The lower sides of an assembly cell are closed so that feet and trolleys can't reach the wiring. This part fills the lowest opening on each long side.

- Opening between four aluminium profiles: 525 mm wide, 75 mm high.
- Each profile has a slot facing the opening, 8.2 mm wide at its mouth and 12 mm deep.
- The top profile is fitted after this part, which drops in from above.
- A rubber strip pushed in beside it takes up the rest of the slot and stops rattle.
- It must take a 300 N kick without a lasting dent.
- Indoor shop. Two per cell, 40 a year.

The slots hold the edges, so the part can be a flat sheet with no screws or folds. It reaches 11.7 mm into the side and top slots, 0.3 mm short of their floors, and stands on the floor of the bottom one. That makes it 548.4 mm wide and 98.7 mm high. The corners are notched, so each edge lies in one slot only.

The kick sets the thickness. Taken by a strip 75 mm wide that spans the 75 mm height, 300 N gives 112 MPa in 2 mm sheet, under half the yield of S235. In 1 mm sheet it would be 450 MPa, and the panel would stay bent. Two millimetres also leaves 6.2 mm of slot for the rubber. Steel is laser cut, then powder coated against rust.

The model, in CadQuery:

```python
"""Panel under ledge."""

import cadquery as cq

PROFILE = 60
SLOT_DEPTH = 12
BOTTOM_Z = 160
LEDGE_Z = 295
STUD_X = (-2255, -1670)  # centre lines of the posts on either side of the opening


def between(a, b):
    return abs(b - a) - PROFILE


PANEL_T, PANEL_IN = 2, SLOT_DEPTH - 0.3


def cross_of(wide, high, side, below, above):
    """An opening with a tongue on each side."""
    upright = (
        cq.Workplane("XY")
        .center(0, (above - below) / 2)
        .rect(wide, high + below + above)
        .extrude(PANEL_T)
    )
    return cq.Workplane("XY").rect(wide + 2 * side, high).extrude(PANEL_T).union(upright)


result = cross_of(between(*STUD_X), between(BOTTOM_Z, LEDGE_Z), PANEL_IN, SLOT_DEPTH, PANEL_IN)
```
